Two lenses in the projection lens of an optical comparator must stand 22 mm apart, measured between their flat edges. We need the spacer that keeps them there, 200 a year.

Take the middle lens's front edge as zero. That lens is 41.9 mm across and passes light over 38 mm. The front lens, at 22 mm, is 44.9 mm across and passes light over 42 mm; its rear face bulges 1 mm toward the spacer. Both sit in a barrel whose bore is 42 mm up to 15 mm from zero and 45 mm from there on.

A threaded ring in front clamps the lenses by hand. Its force has to go from lens to lens through the spacer. If the spacer rested on the step in the barrel, the lenses behind it would be loose. The inside is in the light path, so it must not shine.

The length between the two seats is 22 mm, since the spacer alone sets the distance between the lenses. It is turned from 6061 aluminium and anodised black, because light passes close to its inside.

Outside it follows the barrel: a neck of 41.92 mm and a head of 44.92 mm, each 0.08 mm under its bore. The head starts 16 mm from the middle lens, while the barrel's step lies at 15 mm. That 1 mm gap keeps the head off the step, so the clamping force goes on into the middle lens.

Inside, the neck is bored 38 mm, and the head opens in a cone from 38 to 42 mm. A straight 38 mm bore would cover the outer 2 mm of the front lens's clear opening all round. A straight 42 mm bore would leave the neck no wall at all.

The wall is 1.96 mm in the neck and 1.46 mm at the front edge, where it bears on the flat rim of the front lens.

CAD program (CadQuery, mm):

```python
"""Lens spacer. Between the middle and the larger front element"""

import cadquery as cq

RUN = 0.04
ELEMENT_D = 42
CLEAR_D = 38
SPACER_L = 22
SPACER_HEAD_L = 6
FRONT_ELEMENT_D = 45
FRONT_ELEMENT_CLEAR = 42

r, head, neck = ELEMENT_D / 2 - RUN, FRONT_ELEMENT_D / 2 - RUN, SPACER_L - SPACER_HEAD_L
spacer = (
    cq.Workplane("XZ")
    .polyline([(CLEAR_D / 2, 0), (r, 0), (r, neck), (head, neck), (head, SPACER_L),
               (FRONT_ELEMENT_CLEAR / 2, SPACER_L), (CLEAR_D / 2, neck)])
    .close()
    .revolve(360, (0, 0, 0), (0, 1, 0))
)

result = spacer
```
